We need the piece that carries a rover's camera mast on the front of its frame. Take the mast's axis as datum, with heights from the underside of the mast's foot.

- Below: two level aluminium 6061 box tubes, 30 wide and 40 high, run fore and aft. Their centres are 66 mm to each side of the axis and their tops 8 mm below datum. They end 70 mm ahead of the axis; a cross rail starts 102 mm behind it.
- Above: the mast's foot, a flat disc of 196 mm diameter and 6 mm thickness. It has six 6.6 mm holes on a 100 mm circle, the first straight behind the axis. The mast must come off again with a key from above.

Mast and head weigh 6 kg, centred 0.9 m up. On a 25° slope, doubled for jolts, they tip the joint with 45 N m. The yard is dry and dusty. Two a year.

The piece bridges two tubes and gives the mast a flat, threaded seat. The 8 mm between tube tops and foot sets its thickness, so I cut it from 6061-T6 plate by laser and drill and tap it in a jig. It is welded to the tubes, which are the same alloy, and painted afterwards.

It is 128 × 148 mm with 6 mm corners. Across the rover it ends 74 mm from the axis, while the tubes reach 81 mm. That leaves 7 mm of tube top for a fillet weld on each side.

Six M6 threads run right through. The outermost lie 43.3 mm to the side and the tubes begin at 51 mm, so all of them open into free space. At 45 N m the most loaded screw pulls 2 × 45 / (6 × 0.05) = 300 N, little for M6 in 8 mm of aluminium.

The model, in FreeCAD:

```python
"""Mast seat."""

import math
import FreeCAD as App
import Part
from FreeCAD import Vector

NZ = Vector(0, 0, -1)


def polar(r, angle, z=0):
    return Vector(r * math.cos(math.radians(angle)), r * math.sin(math.radians(angle)), z)


def circle_of(count, pcd, z, start=0):
    return [polar(pcd / 2, start + 360 * k / count, z) for k in range(count)]


MAST_SEAT_T = 8
MAST_PCD = 100
OUTRIGGER_Y = 66
FINS = 6

width = 128
length = 2 * OUTRIGGER_Y + 16
seat = Part.makeBox(width, length, MAST_SEAT_T, Vector(-width / 2, -length / 2, -MAST_SEAT_T))
corners = [e for e in seat.Edges if e.BoundBox.ZLength > MAST_SEAT_T / 2]
seat = seat.makeFillet(6, corners)

holes = [Part.makeCylinder(6 / 2, MAST_SEAT_T, p, NZ) for p in circle_of(FINS, MAST_PCD, 0)]
seat = seat.cut(holes)

result = seat
Part.show(result)
```
